The top of our vacuum oven must stay below 65 °C in a 25 °C room while the chamber's wall is at 240 °C. This piece insulates the roof; we need 300 a year.

Heights are from the chamber's top wall, widths from its axis. Two ribs across the roof have flat tops at height 30, and the heaters and terminals in front of and behind them stay below that. The side insulation also ends at height 30 and covers the widths from 187.5 to 237.5 mm on both sides. The hood's sheet is at height 86.8.

To one side a partition stands at 237.5 mm, to the other the hood's skin at 241.8 mm. From front to rear there are 448 mm between the hood's front flange and the insulation behind the chamber.

The piece only carries itself. It goes in from above, after the heaters are wired. Count on 10 W/m²K from the hood to the room.

What decides this piece is its thickness. With 50 mm of ceramic fibre board at about 0.07 W/mK, 0.07 x 200 / 0.05 = 280 W/m² gets through. The hood then runs 280 / 10 = 28 K above the room, about 53 °C. That is a calculation still to be tested, but it leaves 12 K in hand.

The piece lies on the two ribs, so it passes over the heaters and their terminals without touching them. No recesses are needed, and it stays a plain rectangle, cut from 50 mm board with a band knife. It must be stiff board, as it reaches 119 mm past the ribs at front and rear; soft blanket could sag there on to the live terminals.

It is 475 mm wide, which takes it over the top edges of the side insulation as well. If it covered only the chamber, heat could rise through an open joint at each upper corner.

At 444 mm deep it has about 4 mm to spare, so it drops in from above without force. Its top ends 6.8 mm below the hood, which therefore does not press on it.

The part in OpenSCAD (millimetres):

```openscad
// Roof insulation. z = 0 is its underside, which lies on the ribs at height 30.

$fn = 96;

ROOM = 305;
WALL = 5;
CHANNEL_H = 30;
BATT = 50;
WOOL_L = 444;
WOOL = CHANNEL_H + BATT;  // strips between the ribs, and batts over ribs and heaters
HALF = ROOM / 2 + WALL;

length = WOOL_L;
width = 2 * (HALF + WOOL);
thick = BATT;

module bar(length, width, z0, z1) {
    translate([0, 0, (z0 + z1) / 2])
        cube([length, width, abs(z1 - z0)], center = true);
}

bar(width, length, 0, thick);
```
